Each steel tooth of a motor's stator needs its ends insulated from the coil wound round it. Radii are from the motor's axis, heights from the stack's end face, in mm.
- Tooth: 11 wide from radius 42 to 53.5, with a wider shoe from 42 inward to the bore at 39.5, 3 from the next tooth's shoe. The shoe's back slopes from 42 at the tooth's sides to 40.5 at the shoe's tips, measured along the tooth's middle line. Teeth stand 30° apart.
- A 2 mm hole at radius 54 on the tooth's middle line is free for location.
- Paper slot liners stand 2.5 out of the stack beside the tooth, their outer faces 5.8 from its middle line; the wire must not crush their edges.
- Coil: 21 turns of two 1.0 wires, wound by needle under tension. It builds 4.3 high near the shoe and 5.7 at the root.
- Keep outside radius 39.5 for the rotor, inside radius 57, and below height 12.
- 200 V class, winding up to 105 °C, later varnished.
- 480,000 a year.

With 480,000 a year and a live winding on top, this is a moulding in flame-retardant PBT-GF30. A saddle 3.7 mm high carries the wire across the tooth 1.2 mm above the paper's edges, and its 1 mm corner radii, as much as the wire is thick, spare the enamel. A plain saddle that fits between the liners is 10.8 mm wide, but their outer faces are 11.6 mm apart: the wire would bear on their edges, 0.4 mm outside the saddle, as it turns down into the slot. So from height 2.7 mm up the saddle is 11.8 mm wide and overhangs the paper by 0.1 mm on each side. The overhang is 1 mm thick, which leaves no room for larger radii. The mould parts at its underside, so the saddle's flanks and the cheeks' faces below it are drafted to release downward, and the faces above it upward. The coil's designer is asked to widen the coil's opening to suit, from 11.7 to 11.8 mm, with corners of 1 mm instead of 1.2 mm.

A cheek at each end keeps the turns in place. The outer one is 20 mm wide and 9.5 mm high, just above the winding's 9.4 mm. The inner one is 7.5 mm high, about 0.5 mm below the crest there, so the last turns near the shoe rely on wire tension and varnish.

A hollow under the saddle brings its top to 1.4 mm, the same as the cheeks, so most of the part cools evenly. The outer cheek's foot, over the peg, stays 2.3 mm thick and cools last. One drafted peg, 1.9 mm across and 3 mm long, drops into the stack's hole. It locates the part but has 0.1 mm of play and does not grip, so the winding fixture must hold the part on until the coil traps it.

The model, in CadQuery:

```python
"""Tooth insulator."""

from math import cos, radians, tan
import cadquery as cq

DRAFT = 2
LEAD, EDGE = 0.5, 0.3  # lead-in chamfer, broken edge
PLAY = 0.1  # of a small part in its pocket
TEETH, TOOTH_W, SLOT_MOUTH = 12, 11, 3
YOKE_U, SHOE_ROOT_U, SHOE_EDGE_U = 53.5, 42, 40.5  # along a tooth's middle line
CUFF = 2.5
SADDLE_R, CHEEK_T, CHEEK_H, CHEEK_W = 1, 1.4, (7.5, 9.5), 20  # tooth insulator; inner and outer cheek
OVERHANG_W, OVERHANG_GAP = 11.8, 0.2  # the saddle's width over the liners' edges, and its height above them
PEG_U, PEG_D, PEG_L = 54, 2, 3  # in the tooth's root, where little flux runs
COIL_PLAY = 0.05
SLOT_ANGLE = 180 / TEETH


def slope(angle):
    return tan(radians(angle))


def beside_slot(u, gap):
    """v of the line that runs gap / 2 beside a slot's middle."""
    return u * slope(SLOT_ANGLE) - gap / 2 / cos(radians(SLOT_ANGLE))


PARTING_Z = CUFF + OVERHANG_GAP  # the overhang's underside, where the mould parts
SADDLE_T = PARTING_Z + SADDLE_R


def make_tooth_insulator():
    """Origin on the axis, on the stack's end face. It caps the tooth between the liners' cuffs, and its peg enters the stack."""
    flank, back, root, edge = TOOTH_W / 2 - COIL_PLAY, YOKE_U + COIL_PLAY, SHOE_ROOT_U - COIL_PLAY, SHOE_EDGE_U - COIL_PLAY
    tip = beside_slot(edge, SLOT_MOUTH) - PLAY
    inner = [(root - CHEEK_T, flank - EDGE), (edge - CHEEK_T + PLAY, tip - LEAD), (edge, tip), (root, flank)]
    outer = [(back, CHEEK_W / 2), (PEG_U + PEG_D / 2, CHEEK_W / 2)]  # its drafted foot still covers the peg
    neck, over = flank - PLAY / 2, OVERHANG_W / 2  # half the saddle's width between the liners, and above them
    saddle = [(neck - PARTING_Z * slope(1), 0), (neck, PARTING_Z), (over, PARTING_Z), (over - SADDLE_R * slope(1), SADDLE_T)]

    profile = (
        cq.Sketch()
        .polygon([*saddle, *[(-v, z) for v, z in saddle[::-1]], saddle[0]])
        .vertices(">Y")
        .fillet(SADDLE_R)
    )
    insulator = (
        cq.Workplane("YZ", origin=(root - LEAD, 0, 0))
        .placeSketch(profile)
        .extrude(back - root + 2 * LEAD)
    )

    for half, high in zip((inner, outer), CHEEK_H):
        corners = [*[(u, -v) for u, v in half], *half[::-1]]
        # drafted both ways from the parting
        upper = (
            cq.Workplane("XY", origin=(0, 0, PARTING_Z))
            .polyline(corners)
            .close()
            .extrude(high - PARTING_Z, taper=1)
        )
        parting = cq.Wire.makePolygon([cq.Vector(u, v, PARTING_Z) for u, v in corners], close=True)
        foot = parting.offset2D(-PARTING_Z * slope(1), "intersection")[0].translate(cq.Vector(0, 0, -PARTING_Z))
        lower = cq.Workplane(obj=cq.Solid.makeLoft([parting, foot], True))
        insulator = insulator.union(upper.union(lower))

    length = PEG_U - PEG_D / 2 - EDGE - root
    pocket = (
        cq.Workplane("XY", origin=(root + length / 2, 0, 0))
        .placeSketch(cq.Sketch().rect(length, 2 * (flank - CHEEK_T)).vertices().fillet(1))
        .extrude(SADDLE_T - CHEEK_T, taper=1)
    )
    peg_r = (PEG_D - PLAY) / 2
    peg = cq.Solid.makeCone(
        peg_r, peg_r - PEG_L * slope(DRAFT), PEG_L, cq.Vector(PEG_U, 0, 0), cq.Vector(0, 0, -1)
    )
    return insulator.cut(pocket).union(cq.Workplane(obj=peg))


result = make_tooth_insulator()
```
